- Keeps a shaft-mounted gearbox from turning with the axle that it drives.
- Datum: axle centre; y along the cart, z up, mm.
- Gearbox face: four M10 threads on a 108 circle, at 45 degrees to the axes. A turning hollow shaft, 70 diameter, stands 2 proud of the face.
- Anchor: a rubber-metal bush, outer sleeve 25 diameter and 24 long, pressed in at y = -95, z = 147.
- Torque: 240 N m when the brake acts, in both directions. The gearmotor's weight, 41 kg with its centre about 200 from the axle toward the tube, adds 80 N m in one of them.
- Room: a tube ends at y = -140, from z = 86 up; a floor plate lies at z = 187.
- 24 a year.

The bush lies √(95² + 147²) = 175 mm from the axle, so brake and weight together, 320 N m, put 1,830 N on it. That is a small load for a flat plate: on the 25 mm bore it presses with under 8 MPa, and at the edge of the hub it bends the arm with about 9.6 MPa. The 9.53 mm thickness serves the press fit and the bolted joint more than strength.

The outline is two circles joined by straight flanks. The large one, 72 mm in radius, leaves 12.5 mm of metal outside the 11 mm bolt holes. The small one, 28 mm in radius, leaves 15.5 mm round the bush. It stays 17 mm from the tube and 12 mm below the floor plate.

A 76 mm centre hole clears the turning shaft by 3 mm all round. Laser cutting gives the whole shape in one pass; only the bush's bore is reamed.

CAD program (CadQuery, mm):

```python
"""Torque arm."""

import math
import cadquery as cq

BEAM_T = 6.35
PLATE_T = 9.53
CLEAR = {3: 3.4, 4: 4.5, 5: 5.5, 6: 6.6, 8: 9, 10: 11, 12: 13.5, 16: 17.5}
RAIL_H = 93.66
TIE_H = 38.1
FOOT_PLATE = (220, 210, BEAM_T)
TIE_TOP = FOOT_PLATE[2] + TIE_H
RAIL_TOP = TIE_TOP + RAIL_H
WHEELBASE = 1300
WHEEL_D = 200
TYRE_GIVE = 0.4  # under the laden cart
AXLE_Y, AXLE_Z = WHEELBASE / 2, RAIL_TOP + WHEEL_D / 2 - TYRE_GIVE
GEAR_PCD = 108
TORQUE_Y = 555
TORQUE_Z = 385
TORQUE_BUSH_D = 25
SIDES = (-1, 1)

GEAR_BOLTS = [(a * GEAR_PCD / math.sqrt(8), b * GEAR_PCD / math.sqrt(8)) for a in SIDES for b in SIDES]


def hull(plane, a, ra, b, rb):
    """Two circles and the straight flanks between them."""
    way = math.atan2(b[1] - a[1], b[0] - a[0])
    open_by = math.acos((ra - rb) / math.dist(a, b))

    def rim(centre, r, angle):
        return (centre[0] + r * math.cos(angle), centre[1] + r * math.sin(angle))

    left, right = way + open_by, way - open_by
    return (
        cq.Workplane(plane)
        .moveTo(*rim(a, ra, right))
        .lineTo(*rim(b, rb, right))
        .threePointArc(rim(b, rb, way), rim(b, rb, left))
        .lineTo(*rim(a, ra, left))
        .threePointArc(rim(a, ra, way + math.pi), rim(a, ra, right))
        .close()
    )


eye = (TORQUE_Y - AXLE_Y, TORQUE_Z - AXLE_Z)
result = (
    hull("YZ", (0, 0), 72, eye, 28)
    .pushPoints([(0, 0)])
    .circle(76 / 2)
    .pushPoints([eye])
    .circle(TORQUE_BUSH_D / 2)
    .pushPoints(GEAR_BOLTS)
    .circle(CLEAR[10] / 2)
    .extrude(PLATE_T / 2, both=True)
)
```
